A hydraulic cylinder lifts a boom by pushing on two lugs under its trough, and this part spreads their load. The trough's floor is 9.53 mm wear plate between side plates 301 mm apart. From the foot of the square dropped from the pin's axis onto the floor's underside, the floor is flat for 89 mm up the boom and much further down it. The axis is 63 mm below the floor. Each lug has a foot 140 mm long and 15.9 mm thick, its middle 68 mm from the boom's centre line. The cylinder pushes with up to 90 kN square to the floor. One for each of 40 booms a year.

The lugs stand about 82 mm from the side plates, so their push bends the floor across the boom. Each takes 45 kN, which makes 3.7 kN·m. The pad needs to reach both sides, so it is 301 mm wide and is welded to them as well as to the floor.

I use 15.88 mm S355. On its own it would reach 520 MPa and yield. Welded all round, it works with the floor as 25.4 mm of steel and comes to 203 MPa, counted without any stiffness from the sides. That depends on sound edge welds.

The length is 170 mm. This leaves 15 mm beyond each end of the lugs' feet for their welds, and the pad still ends 4 mm before the floor starts to curve. It is a plain rectangle, cut from plate.

CAD program (build123d, mm):

```python
"""Lift pad."""

from build123d import *

T10 = 9.53
T16 = 15.88


def both(size, centre=0):
    return centre - size, centre + size


BOOM_HALF = 160
BOOM_IN = BOOM_HALF - T10


def outline(*corners, mode=Mode.ADD):
    """A polygon in the open sketch. A third number rounds that corner, or chamfers it if negative."""
    points = []
    for before, here, after in zip(corners[-1:] + corners[:-1], corners, corners[1:] + corners[:1]):
        corner = Vector(here[:2])
        if len(here) > 2 and here[2] < 0:
            points += [corner - (Vector(other[:2]) - corner).normalized() * here[2] for other in (before, after)]
        else:
            points.append(corner)
    face = Face(Wire.make_polygon(points))
    for x, y, radius in (c for c in corners if len(c) > 2 and c[2] > 0):
        face = face.fillet_2d(radius, [face.vertices().sort_by_distance((x, y, 0))[0]])
    add(face, mode=mode)


def box(xs, ys, radius=0, mode=Mode.ADD):
    """A rectangle between limits in the open sketch."""
    outline((xs[0], ys[0], radius), (xs[1], ys[0], radius), (xs[1], ys[1], radius), (xs[0], ys[1], radius), mode=mode)


def holes(diameter, points=((0, 0),), origin=(0, 0)):
    """Round holes in the open sketch."""
    with Locations(*((x + origin[0], y + origin[1]) for x, y in points)):
        Circle(diameter / 2, mode=Mode.SUBTRACT)


length = 170
width = 2 * BOOM_IN
thickness = T16
radius = 0
hole = 0
points = ()

with BuildPart() as part:
    with BuildSketch():
        box(both(length / 2), both(width / 2), radius)
        if points:
            holes(hole, points)
    extrude(amount=thickness)

result = part.part
```
